What it does: closes the driven end of a drone's flap and turns it.

- Datum: hinge axis and the face of the wing rib beside it.
- The flap swings 0 to 35° down on a fixed 4 mm rod, in a plastic bush of 5.5 mm diameter and 3 mm length.
- A pushrod's ball end, 4.5 mm wide, sits 13 mm below the axis, from 5.7 to 10.2 mm off the rib. Its M2.5 screw comes from the rib side, with a 4.5 mm head.
- The pushrod pulls with up to 238 N (3.1 N m).
- Two skins, 1.5 mm thick, start 0.6 mm off the rib. Round the nose they are cut away for the first 20 mm.
- Between them is a nose of about 35 mm radius round the axis, tapering to 4 mm high some 190 mm aft.
- Outdoors, with changing air pressure. Twelve a year.

The part must fill a tapering wing section and carry a hinge, a horn and a bond to two skins. Printed in PA12 powder it is one piece, and the curved section costs no mould.

The body starts 10.2 mm off the rib, just behind the ball, and runs to 32 mm. That puts 12 mm of it between full skins beyond the cut-away nose. It is a shell with 1.6 mm walls, closed toward the rib by 2 mm.

A hub round the rod carries the bush in a 5.7 mm seat, which leaves a glue line. Behind it the bore is 4.4 mm, so only the bush touches the rod. The ball is screwed against a boss 8 mm thick, with a 3.5 mm hole for a threaded insert, since nylon threads wouldn't hold 238 N for long. A cheek on the rib side has a 5.3 mm hole that clears the screw's head. A 6 mm hole in the end wall lets the closed flap breathe.

CAD program (CadQuery, mm):

```python
"""Left inner flap end."""

import math

import cadquery as cq

FACE, CORE = 0.15, 1.2  # one ply of 125 g/m2 each side; round screws and along laps, more plies take the core's place
SKIN = CORE + 2 * FACE
RIB = 1.5
THICK_WALL = 1.6  # printed pieces and hatches
BOND = 0.1  # glue line; a glass scrim in it keeps aluminium off carbon
LIFT = 0.08  # each shell's rim stands this far off the parting plane, and off its joints
UPPER, LOWER = 1, -1
BLEND_Y, TIP_Y = 170, 1680
WING_LEAD, WING_TRAIL = (1780, 2128), (2650, 2442)  # x at BLEND_Y and TIP_Y
WING_FOIL = {UPPER: (0.27, 0.33, 0.37, 0.39, 0.38, 0.32), LOWER: (0.2, 0.15, 0.11, 0.07, 0.05)}  # class-shape weights
HINGE_ENDS = ((2438, 175), (2358, 1657))
PANEL_GAP = 0.6
HORN_Z = 4.2
HORN_T = 3
WING_HORN_R = 13
LINK_W = 4.5
HEAD_SEAT_D = 5.3
LINK_V = HORN_Z + HORN_T - RIB  # from the servo's rib to the pushrod
HORN_END_L, HORN_SPIGOT = 20, 12  # each control surface's skins are notched so far for the pushrod; its driven end runs on so far between them
PANEL_VENT = (34, 6)  # place and diameter of the hole by which the surface breathes
ROD_D = 4
ROD_PLAY = 0.4
HINGE_BUSH_D = 5.5
HINGE_BUSH_L = 3


def steps(a, b, count):
    return [a + (b - a) * k / count for k in range(count + 1)]


def mix(pair, share):
    return pair[0] + (pair[1] - pair[0]) * share


def root(square):
    return math.copysign(math.sqrt(abs(square)), square)


def crossing(function, outside, inside):
    """Where the function turns positive on the way from outside to inside."""
    for _ in range(32):
        middle = (outside + inside) / 2
        outside, inside = (outside, middle) if function(middle) > 0 else (middle, inside)
    return inside


def foil(weights, share, chord):
    n = len(weights) - 1
    height = chord * (1 - share) * sum(w * math.comb(n, k) * share**k * (1 - share) ** (n - k) for k, w in enumerate(weights))
    return share * height * abs(height)


def wing_skin(x, y, side):
    out = (y - BLEND_Y) / (TIP_Y - BLEND_Y)
    lead, trail = mix(WING_LEAD, out), mix(WING_TRAIL, out)
    share = min(max((x - lead) / (trail - lead), -0.1), 1.2)
    return foil(WING_FOIL[side], share, trail - lead)


def square(skin, x, y, side, depth=0):
    """The height over the parting plane, squared with its sign kept, as the skin functions give it; here for the surface that lies depth under the skin."""
    here = skin(x, y, side)
    if not depth:
        return here
    tilt = ((skin(x + 0.05, y, side) - skin(x - 0.05, y, side)) ** 2 + (skin(x, y + 0.05, side) - skin(x, y - 0.05, side)) ** 2) * 25
    if tilt < abs(here):
        z = root(here) - depth * math.sqrt(1 + tilt / abs(here))
        return z * abs(z)
    radius = math.sqrt(max(here + tilt, 0)) - depth
    return radius * abs(radius) - tilt


def height(skin, x, y, side, depth=0):
    return root(square(skin, x, y, side, depth))


def room(skin, plane, s, way, depth):
    """How far the plane reaches at s, along its own Y (way: 1 or -1), before it meets the skin."""
    lean = plane.yDir.z
    side = way if lean > 0 else -way
    t = 0
    for _ in range(4):
        p = plane.origin + plane.xDir * s + plane.yDir * t
        t += (side * (height(skin, p.x, p.y, side, depth) + LIFT) - p.z) / lean
    return t


def hinge_frame(origin, way):
    """Z along a hinge, X aft and level."""
    return cq.Plane(origin=origin, xDir=cq.Vector(way.y, -way.x, 0), normal=way)


HINGE_POINTS = [cq.Vector(x, y, (height(wing_skin, x, y, UPPER) - height(wing_skin, x, y, LOWER)) / 2) for x, y in HINGE_ENDS]
WING_HINGE = hinge_frame(HINGE_POINTS[0], HINGE_POINTS[1] - HINGE_POINTS[0])


def panel_side(skin, hinge, v, way, depth, thin):
    """One side of a panel's section: the nose's radius, and the points from the nose's tangent to the trailing edge."""
    plane = cq.Plane(origin=hinge.origin + hinge.zDir * v, xDir=hinge.xDir, normal=hinge.zDir)
    radius = min(math.hypot(u, room(skin, plane, u, side, SKIN + 1.3)) for u in range(-16, 17, 2) for side in (-1, 1)) - depth

    def trail(depth, thin):
        return crossing(lambda u: room(skin, plane, u, 1, depth) - room(skin, plane, u, -1, depth) - thin, 260, 0)

    points = [(u, room(skin, plane, u, way, depth)) for u in steps(0.4 * trail(0, 0), trail(depth, thin), 3)]
    x, y = points[0]
    turn = math.atan2(y, x) + way * math.acos(radius / math.hypot(x, y))
    return radius, [(radius * math.cos(turn), radius * math.sin(turn)), *points]


def panel_section(skin, hinge, v, depth):
    (radius, a), (_, b) = (panel_side(skin, hinge, v, way, depth, 4) for way in (-1, 1))
    return (
        cq.Workplane("XY", origin=(0, 0, v))
        .moveTo(*a[0])
        .threePointArc((-radius, 0), b[0])
        .lineTo(*b[1])
        .spline(b[2:], parameters=[0, 1, 2, 3], includeCurrent=True)
        .lineTo(*a[-1])
        .spline(a[-2:0:-1], parameters=[0, 1, 2, 3], includeCurrent=True)
        .close()
        .val()
    )


def panel_body(skin, hinge, ends, depth):
    return cq.Workplane(obj=cq.Solid.makeLoft([panel_section(skin, hinge, v, depth) for v in ends], True))


HORN_V = LINK_V + LINK_W  # the face on which the pushrod's ball is screwed
BUSH_SEAT_D = HINGE_BUSH_D + 2 * BOND


def horn_hub(radius):
    """The hub on the rod, the boss of the insert, and the cheek with a hole that clears the screw's head; and the seats of bush and insert."""
    boss = cq.Workplane("XY", origin=(0, 0, HORN_V))
    cheek = cq.Workplane("XY", origin=(0, 0, PANEL_GAP))
    hub = (
        boss.slot2D(2 * radius + 7, 7, 90)
        .extrude(8)
        .union(cq.Workplane("XY", origin=(0, 0, HORN_V)).circle(6).extrude(8))
        .union(cheek.circle(radius - 4.8).extrude(HORN_V))
        .union(
            cq.Workplane("XY", origin=(0, 0, PANEL_GAP))
            .slot2D(2 * radius + HEAD_SEAT_D + 2.6, HEAD_SEAT_D + 2.6, 90)
            .moveTo(0, radius)
            .circle(HEAD_SEAT_D / 2)
            .extrude(LINK_V - PANEL_GAP - 0.3)
        )
    )
    bush_seat = cq.Workplane("XY").circle(BUSH_SEAT_D / 2).extrude(PANEL_GAP + HINGE_BUSH_L)
    insert_seat = cq.Workplane("XY", origin=(0, radius, HORN_V)).circle(1.75).extrude(6)
    return hub, bush_seat, insert_seat


def horn_end(skin, hinge, horn):
    """It is bonded between the skins, and takes the pushrod."""
    hub, bush_seat, insert_seat = horn_hub(horn)
    rod = cq.Workplane("XY").circle((ROD_D + ROD_PLAY) / 2).extrude(2 * HORN_END_L, both=True)
    vent = cq.Workplane("XY").center(PANEL_VENT[0], 0).circle(PANEL_VENT[1] / 2).extrude(2 * HORN_END_L, both=True)
    return (
        panel_body(skin, hinge, (HORN_V, HORN_END_L + HORN_SPIGOT), SKIN + BOND)
        .cut(panel_body(skin, hinge, (HORN_V + 2, HORN_END_L + HORN_SPIGOT + 1), SKIN + BOND + THICK_WALL))
        .union(hub)
        .cut(bush_seat)
        .cut(insert_seat)
        .cut(rod)
        .cut(vent)
    )


result = horn_end(wing_skin, WING_HINGE, WING_HORN_R).mirror("XZ")
```
